- Trough-shaped reflector of a reading lamp, open downwards. It hides the bulb from the side and throws light on a book.
- Datum: the back end, on the arm's axis. The hood rolls round this axis, past a lampholder and bulb that stand still.
- Lampholder 20 mm across; bulb 19 mm across, its tip 123 mm from the datum. The bulb wants at least 8 mm of air all round.
- Two end plates close it, each 3 mm thick: a half round of 19.95 mm radius over the axis, on straight sides that go 25 mm below it.
- The lamp gets carried by this piece: 45 N.
- 3,000 a year, for show outside.

The section is a half round about the roll axis on two straight skirts, so the air round the bulb stays the same at every angle. With a 20 mm inside radius it is 10.5 mm, and the end plates fit with 0.05 mm all round, right for brazing. The skirts end level with the plates, 25 mm below the axis and 15.5 mm below the glass, which hides the bulb from the side.

It is C260 brass sheet, 1 mm thick, laser-cut and rolled once. The flat blank is 3.14 x 20.5 + 50 = 114.4 mm wide and 146 long. That length leaves 20 mm between the bulb's tip and the front plate.

After brazing, the outside is dressed and lacquered and the inside painted pale, so that it spreads the light. The closed ends hold the trough in shape when the lamp is lifted by it. Left square, the skirts' 1 mm laser-cut rims could cut the fingers that lift 45 N by them. So both corners of each skirt's lower edge, and the outer corners at the two ends, are rounded to 0.4 mm, which leaves 0.2 mm flat along the middle of each lower edge; this is done before lacquer and paint. The inner corners at the ends stay square for the brazing.

The part in FreeCAD (millimetres):

```python
"""Shade hood."""

import FreeCAD as App
import Part
from FreeCAD import Vector

SHADE_L, SHADE_W, SHADE_SKIRT = 146, 42, 25
HOOD_T = 1
EDGE = 0.4  # rounded edges, for the fingers that lift the lamp


def arch(r):
    """The shade's section: a half round about the arm, on straight sides."""
    sides = Part.makePolygon([
        Vector(-r, 0, 0),
        Vector(-r, -SHADE_SKIRT, 0),
        Vector(r, -SHADE_SKIRT, 0),
        Vector(r, 0, 0),
    ])
    top = Part.Arc(Vector(r, 0, 0), Vector(0, r, 0), Vector(-r, 0, 0)).toShape()
    return Part.Face(Part.Wire(sides.Edges + [top]))


length = Vector(0, 0, SHADE_L)
hood = arch(SHADE_W / 2).extrude(length).cut(arch(SHADE_W / 2 - HOOD_T).extrude(length))

# skirts' lower edges, and the outer arcs at the ends, whose rounds run on down the skirts
lower = [
    e for e in hood.Edges
    if abs(e.CenterOfMass.y + SHADE_SKIRT) < 1e-4 and abs(e.CenterOfMass.z - SHADE_L / 2) < 1e-4
]
arcs = [
    e for e in hood.Edges
    if isinstance(e.Curve, Part.Circle) and abs(e.Curve.Radius - SHADE_W / 2) < 1e-4
]
hood = hood.makeFillet(EDGE, lower + arcs)

result = hood
Part.show(result)
```
